Twenty pans a year are needed to carry the seat boards of a shuttle's two benches. Distances run rearward from the cabin's middle, and up from the deck. Two steel runners, 40 mm wide with their tops at 40 mm, lie at ±405 mm from the centreline; they start at 486 mm and run on behind the seat. The plywood board above is 1,124 mm wide and reaches from 485 to 995 mm. M8 bolts come up through each runner at 550 and 845 mm into the board. Riders press down with 2,200 N; in a 20 g crash the 22 kg bench top pulls forward with 4.3 kN. The front edge is seen and touched.

The pan bridges 810 mm between runners. A flat 3 mm sheet would be limp there, so I fold the front and rear edges down 42 mm. That raises the second moment from about 1,140 to 120,000 mm⁴. Under 2,200 N spread over the width, the bending moment is 136 N m and the stress about 43 MPa, without counting the board.

Aluminium 5052-H32 folds well, keeps the bench light and takes paint. The laser blank needs two bends, 4 mm inside. The front bend ends at 485 mm, exactly where the board begins. The flanges stop 1 mm above the deck, so the pan rests on the runners alone.

Two notches 44 mm wide in the rear edge let the runners pass with 2 mm each side. Four 9 mm holes take the M8 bolts, which share the crash load at 1.1 kN each. Cut edges are broken by 0.3 mm for hands.

The part in OpenSCAD (millimetres):

```openscad
// Seat pan. Lies on both runners. Here z counts from the ground, and the deck's top is at 747. Four bolts come up through deck, runner and pan into the seat board's nuts: 1.1 kN of shear each at 20 g.

$fn = 96;

EDGE_BREAK = 0.3;  // of cut sheet that a hand can meet, on both faces
POST = [40, 40, 2];
BEAM = [40, 40, 3];
HALF = POST[0] / 2;
SEAT_Z = 695;  // underside of the seat frame; a rear tyre reaches 675 when the axle rolls from stop to stop
DECK_Z = SEAT_Z + BEAM[1];
BENCH_Y = 405;  // of the runners and posts that carry a backrest
ALU = 3;
DECK = 12;
DECK_TOP = DECK_Z + DECK;
PAN_X = [485, 985];
PAN_H = BEAM[1] + ALU;
BENCH_HALF = 562;
SEAT_BOLTS = [550, 845];
PAN_BEND = 2 * ALU + 1;

TOP = DECK_TOP + PAN_H;
BOTTOM = DECK_TOP + 1;
NOTCH_X = PAN_X[1] - 20;
NOTCH_HALF = HALF + 2;
eps = 0.01;

// Extrudes an x-z profile from y0 to y1.
module along_y(y0, y1) {
    translate([0, y1, 0]) rotate([90, 0, 0]) linear_extrude(y1 - y0) children();
}

// The area inside the bent sheet's outer face, at a depth into the sheet.
module section(depth, bottom) {
    x0 = PAN_X[0] - PAN_BEND + depth;
    x1 = PAN_X[1] - depth;
    hull() {
        for (x = [PAN_X[0], PAN_X[1] - PAN_BEND])
            translate([x, TOP - PAN_BEND]) circle(PAN_BEND - depth);
        translate([x0, bottom]) square([x1 - x0, 1]);
    }
}

// A length of the bent sheet, with all its cut edges broken.
module channel(y0, y1) {
    b = EDGE_BREAK;
    difference() {
        hull() {
            along_y(y0 + b, y1 - b) section(0, BOTTOM + b);
            along_y(y0, y1) section(b, BOTTOM);
        }
        along_y(y0 - eps, y1 + eps) section(ALU, BOTTOM - 1);
        // inner edges of the two ends
        hull() {
            along_y(y0 - eps, y0 + b) section(ALU, BOTTOM - 1);
            along_y(y0 - eps, y0) section(ALU - b, BOTTOM - 1);
        }
        hull() {
            along_y(y1 - b, y1 + eps) section(ALU, BOTTOM - 1);
            along_y(y1, y1 + eps) section(ALU - b, BOTTOM - 1);
        }
        // inner edges of the flanges
        along_y(y0 - eps, y1 + eps) polygon([
            [PAN_X[0] - PAN_BEND + ALU - b, BOTTOM - 1],
            [PAN_X[1] - ALU + b, BOTTOM - 1],
            [PAN_X[1] - ALU + b, BOTTOM],
            [PAN_X[1] - ALU, BOTTOM + b],
            [PAN_X[0] - PAN_BEND + ALU, BOTTOM + b],
            [PAN_X[0] - PAN_BEND + ALU - b, BOTTOM]
        ]);
    }
}

// Takes off the front of the sheet up to the back of the notches.
module front_cut() {
    b = EDGE_BREAK;
    along_y(-BENCH_HALF - 1, BENCH_HALF + 1) polygon([
        [NOTCH_X - b - eps, TOP + eps],
        [NOTCH_X, TOP - b],
        [NOTCH_X, TOP - ALU + b],
        [NOTCH_X - b - eps, TOP - ALU - eps],
        [NOTCH_X - b - eps, BOTTOM - 1],
        [PAN_X[1] + 1, BOTTOM - 1],
        [PAN_X[1] + 1, TOP + eps]
    ]);
}

difference() {
    union() {
        difference() {
            channel(-BENCH_HALF, BENCH_HALF);
            front_cut();
        }
        // the front flange stands between and beside the notches
        channel(-BENCH_HALF, -BENCH_Y - NOTCH_HALF);
        channel(-BENCH_Y + NOTCH_HALF, BENCH_Y - NOTCH_HALF);
        channel(BENCH_Y + NOTCH_HALF, BENCH_HALF);
    }
    for (x = SEAT_BOLTS, way = [1, -1])
        translate([x, way * BENCH_Y, TOP - ALU - 1]) cylinder(r = 4.5, h = ALU + 2);
}
```
